- Purpose: keep a robot joint's cable harness off the fast sun gear that turns round it, and carry the output's encoder disc at the far end.
- Datum: the shoulder in the output flange's bore; plus is rearward.
- Flange seat: 8.03 mm diameter, from 0 to 12.35. The tube is fixed in it with retaining compound and turns with it.
- Sun gear: 8.5 mm bore, up to 48.3, at up to 460 rad/s.
- Encoder disc: 8.04 mm bore, 1 mm thick, its rear face at 49.7. It is fixed on the tube with retaining compound too.
- Harness: 4 mm when round. It twists inside by up to 200 degrees and wants at least 7 mm of clear bore.
- No load but the disc's few grams.
- 16,000 a year.

The seat and the disc ask for 8 mm outside, and the harness for 7 mm inside, so the wall must be under 0.5 mm. I take stainless 304 tube with a 0.4 mm wall, which leaves a 7.2 mm bore. It is stiff for that wall and needs no finish.

The tube is sawn 49.7 mm long, from the shoulder to the disc's rear face, and deburred so that no edge cuts the sleeve.

It is held at one end only. The 0.03 mm of play over a 12.35 mm seat can tilt the far end by about 0.1 mm, and the sun leaves 0.25 mm all round, so the two don't touch.

The part in FreeCAD (millimetres):

```python
"""Large guard tube. The output flange's face is at z = 0 and the rear lies toward -Z, so the datum, the shoulder in the flange's bore, is at z = -4."""

import FreeCAD as App
import Part
from FreeCAD import Vector

MID_WALL = 1.5
ENCODER_GAP = 1.3

nose = 6  # how far the output hub stands out of the housing
roller = (50, 66, 8)  # crossed roller bearing: bore, outside, width
retainer = (2.5, 57.5, 3)  # its threaded ring: length, bore, holes for the pin socket
gear = (63, 57, 15, 3)  # ring gear: outside, pitch diameter, length; face width of the first stage
stator = (75, 57, 21, 2)  # outside, bore, length, end winding
tube = (8, 0.4)  # cable guard: outside, wall

roller_at = nose + retainer[0]
gear_at = roller_at + roller[2]
wall_at = gear_at + gear[2]
stator_at = wall_at + MID_WALL + 0.3
board_at = stator_at + stator[2] + 0.7
encoder_at = board_at - ENCODER_GAP  # the faces of both encoder rings

TUBE_AT = 4
outside = tube[0]
inside = tube[0] - 2 * tube[1]
start = TUBE_AT
end = encoder_at

base = Vector(0, 0, -end)
outer = Part.makeCylinder(outside / 2, end - start, base)
bore = Part.makeCylinder(inside / 2, end - start, base)

result = outer.cut(bore)
Part.show(result)
```
